Design the operator-side wall of a switch enclosure that hangs on an indoor busway. Measure x from mid-length toward the line end, and z from the rear plane.

- The box is 1200 long; its cover rests at z 273.5. Back panel and end walls weld to its edges; the rear edge steps in to z 42 between x -315 and 345 for the busway.
- Switch chassis: six M8 screws at (-224, 87), (-224, 186), (41, 87), (41, 186), (291, 67), (329, 249).
- Switch shaft, 50 mm, at (226, 147). The chassis is lowered in from the cover side with its handle, 74 mm across the hub, already fitted outside the wall. A filler plate 70 mm wide, rounded below, is fixed to the chassis round the shaft, comes down with it and closes the gap.
- Cable box, 270 x 202 outside, centred at (-458, 121), on four M6 clinch nuts (shank 8.7) at ±100, ±112 from there. Six 24 mm cables pass through; rubber trim covers the edge and reaches 6 mm beyond it.
- A 16 mm snap-in plug closes a hole at (493, 162). The busway straps inside stay live with the switch off.

Twelve such screws, six a side, hold the chassis, which is part of the unit's 89 kg. Yearly need: 500.

This wall closes one side of the box, holds the chassis, and lets shaft and cables through. It is a flat laser-cut blank of 1.5 mm DC01, its rear edge cut to the back panel's profile for welding.

A round hole for the shaft would mean fitting the handle after the chassis is in. So the opening is a slot, 72 mm wide and open at the cover edge: the shaft drops down it while the handle passes outside. The 70 mm filler has 1 mm of play a side.

The cable window is 230 x 162 mm, 20 mm inside the cable box's outline all round, which leaves room for the trim. Its corners have a 15 mm radius so that the trim can follow them.

Chassis holes are 9 mm for M8. Even the whole unit's weight would put only 873 N / 12 = 73 N on each screw, or 73 / (8 x 1.5) = 6 MPa of bearing pressure, so the thin sheet is enough. Four 5.5 mm holes and one of 16 mm are cut as well. Nothing in this unit uses the four, and the chassis covers them from behind. The 16 mm hole would let a finger in, so its plug must be fitted before the unit goes on the busway.

CAD program (CadQuery, mm):

```python
"""Front wall, lying flat: y here is the brief's z, and z here points out of the box."""

import cadquery as cq

LENGTH = 1200
HEIGHT = 275
SHEET = 1.5
WALL_TOP = HEIGHT - SHEET
SADDLE_X, SADDLE_L, SADDLE_Z = 15, 660, 42
SADDLE_ENDS = (SADDLE_X - SADDLE_L / 2, SADDLE_X + SADDLE_L / 2)
WALL_SCREWS = [(-224, 87), (-224, 186), (41, 87), (41, 186), (291, 67), (329, 249)]
SPARE_HOLES = [(-203, 186), (-181, 176), (-203, 88), (-181, 78)]
PLUG_AT = (493, 162)
FILLER_W = 70
BOX_L = 270
BOX_H = 202
BOX_LIP = 20
BOX_AT = (-458, BOX_H / 2 + BOX_LIP)
BOX_SCREWS = [(i * 100, k * (BOX_H / 2 + 11)) for i in (-1, 1) for k in (-1, 1)]
CLINCH_D = 8.7
WINDOW = (BOX_L - 40, BOX_H - 40, 15)  # behind the cable box
AXIS_X = 226
AXIS_Z = 147


def moved(points, by):
    return [(x + by[0], y + by[1]) for x, y in points]


def wall_outline():
    (left, right), end = SADDLE_ENDS, LENGTH / 2
    return [(-end, WALL_TOP), (-end, 0), (left, 0), (left, SADDLE_Z), (right, SADDLE_Z),
            (right, 0), (end, 0), (end, WALL_TOP)]


window = (
    cq.Workplane("XY")
    .box(WINDOW[0], WINDOW[1], SHEET, centered=(True, True, False))
    .edges("|Z")
    .fillet(WINDOW[2])
    .translate((BOX_AT[0], BOX_AT[1], 0))
)

wall = (
    cq.Workplane("XY")
    .polyline(wall_outline())
    .close()
    .extrude(SHEET)
    .edges("|Z")
    .filter(lambda e: abs(e.Center().y - SADDLE_Z) < 0.1)
    .fillet(SHEET)
    .edges("|Z and <Y")
    .fillet(2 * SHEET)
)

wall = (
    wall.faces(">Z")
    .workplane(origin=(0, 0, 0))
    .pushPoints(WALL_SCREWS)
    .hole(9)
    # the switch drops in with its handle on
    .pushPoints([(AXIS_X, (AXIS_Z + HEIGHT) / 2)])
    .slot2D(HEIGHT - AXIS_Z + FILLER_W + 2, FILLER_W + 2, 90)
    .cutThruAll()
    .pushPoints(moved(BOX_SCREWS, BOX_AT))
    .hole(CLINCH_D)
    .pushPoints(SPARE_HOLES)
    .hole(5.5)
    .pushPoints([PLUG_AT])
    .hole(16)
    .cut(window)
)

result = wall
```
